Under the tank end of a radiator, this part joins the oil header and the fins' support strips to a bolted sole. From the middle of the sole's top face, the header's axis runs 155 mm above; the pipe is 88.9 mm across. The strips' undersides lie 172 mm up and extend from 164 to 194 mm on each side. The sole is 410 mm long across the radiator. Fins hang on both sides and leave a 33 mm gap. The radiator overhangs outward, so this joint may be pulled up with 3.5 kN, while the sole's bolts stand 40 mm to one side. It is fitted from below once the fins are welded to the header. It works outdoors; 1,000 a year.

One flat plate across the radiator reaches all three neighbours and fits between two fins. I cut it by laser from 10 mm S235, which leaves nearly 12 mm of air on each side in the 33 mm gap.

Its top edge is 376 mm long, so it laps 24 mm under each strip. The foot widens to 396 mm and still leaves 7 mm of sole at each end for the weld. A U-shaped notch, 89.3 mm wide and open at the top, lets the plate rise round the pipe from below and cradles its lower half.

The straight pull is small: 3,500 N over about 2,890 mm² beside the notch is 1.2 MPa. The offset of the bolts matters more. It bends the foot with 3,500 x 40 = 140 Nm, or about 21 MPa over 396 x 10 mm.

The part in FreeCAD (millimetres):

```python
"""Foot web. The foot's cross plate, from the bottom header's centre: y is up, z runs through the plate."""

import FreeCAD as App
import Part
from FreeCAD import Vector

BASE = 190  # the strips' upper faces above the sole's underside
LOW_OUT = 25
OUTLET_BORE = 89.3
RAIL_T = 8
FOOT_T = 10
WEB_TOP, WEB_FOOT = 376, 396
LOW_Z = BASE - LOW_OUT
RAIL_Z = BASE - RAIL_T

low, high = FOOT_T - LOW_Z, RAIL_Z - LOW_Z
r = OUTLET_BORE / 2
outline = Part.makePolygon([
    Vector(-r, 0, 0),
    Vector(-r, high, 0),
    Vector(-WEB_TOP / 2, high, 0),
    Vector(-WEB_FOOT / 2, low, 0),
    Vector(WEB_FOOT / 2, low, 0),
    Vector(WEB_TOP / 2, high, 0),
    Vector(r, high, 0),
    Vector(r, 0, 0),
])
cradle = Part.Arc(Vector(r, 0, 0), Vector(0, -r, 0), Vector(-r, 0, 0)).toShape()  # cradles the header
web = Part.Face(Part.Wire(outline.Edges + [cradle])).extrude(Vector(0, 0, FOOT_T))

result = web
Part.show(result)
```
